Four posts hang the equipment tray under the hub of a 7 kg drone; you have one post to design, 800 a year.

Measured up from the tray's top face, the hub plate's underside is at 105 mm. Both plates are 1.9 mm thick and have a 4.5 mm hole on the post's axis. Between them, the post passes a 9.9 mm hole in a shelf whose top is at 43 mm. A split clamp grips the post from 43 to 55 mm and will be bored to suit your diameter, so the outside must be round and smooth there.

The tray carries about 2.7 kg, doubled in a hard landing, and a tether that can snag with 85 N. Allow 70 N of pull on one post. Side panels take the sway fore and aft; sideways the posts must take it, so allow 35 N across each as well. It lives outdoors.

A round post that a clamp must grip anywhere round its girth is a lathe part. I turn it from 6061-T6 and anodise it for outdoor use. The diameter is 9.525 mm, a 3/8 inch bar size, which leaves about 0.2 mm all round in the shelf's hole.

The length is 105 mm, since the post itself sets the distance between tray and hub. Each end is tapped M4, 10 mm deep. An M4 × 10 screw through the 1.9 mm plate enters 8.1 mm, so it clamps before it runs out of thread. The weakest section is the ring round the thread, about 59 mm², where 70 N makes only 1.2 MPa. Sideways, even if only one end holds the post square, 35 N bends it there with 35 × 105 = 3675 N mm. On the ring's 82 mm³ that is 45 MPa, or 46 with the pull, under a fifth of the 240 MPa at which 6061-T6 yields. The ends have 0.4 mm chamfers, which lead the post into shelf and clamp.

CAD program (CadQuery, mm):

```python
"""Bay post."""

import cadquery as cq

UP = (0, 0, 1)
DOWN = (0, 0, -1)
PITCH = {2: 0.4, 2.5: 0.45, 3: 0.5, 4: 0.7, 5: 0.8}  # ISO 261 coarse
LEAD_IN = 0.4
BAY_POST_D = 9.525
BAY_HIGH = 105


def core_of(d, depth):
    """Diameter and depth of the drilled hole under a thread."""
    return d - PITCH[d], depth + 3 * PITCH[d]


BAY_POST_HOLES = [((0, 0, 0), UP, 4, 10), ((0, 0, BAY_HIGH), DOWN, 4, 10)]

d = BAY_POST_D
high = BAY_HIGH
holes = BAY_POST_HOLES

post = cq.Workplane("XY").circle(d / 2).extrude(high).faces("<Z or >Z").edges().chamfer(LEAD_IN)

for at, into, hole_d, depth in holes:
    core_d, core_depth = core_of(hole_d, depth)
    mouth = cq.Plane(origin=at, xDir=(1, 0, 0), normal=into)
    thread = cq.Workplane(mouth).circle(hole_d / 2).extrude(depth)
    core = cq.Workplane(mouth).circle(core_d / 2).extrude(core_depth)
    post = post.cut(thread).cut(core)

result = post
```
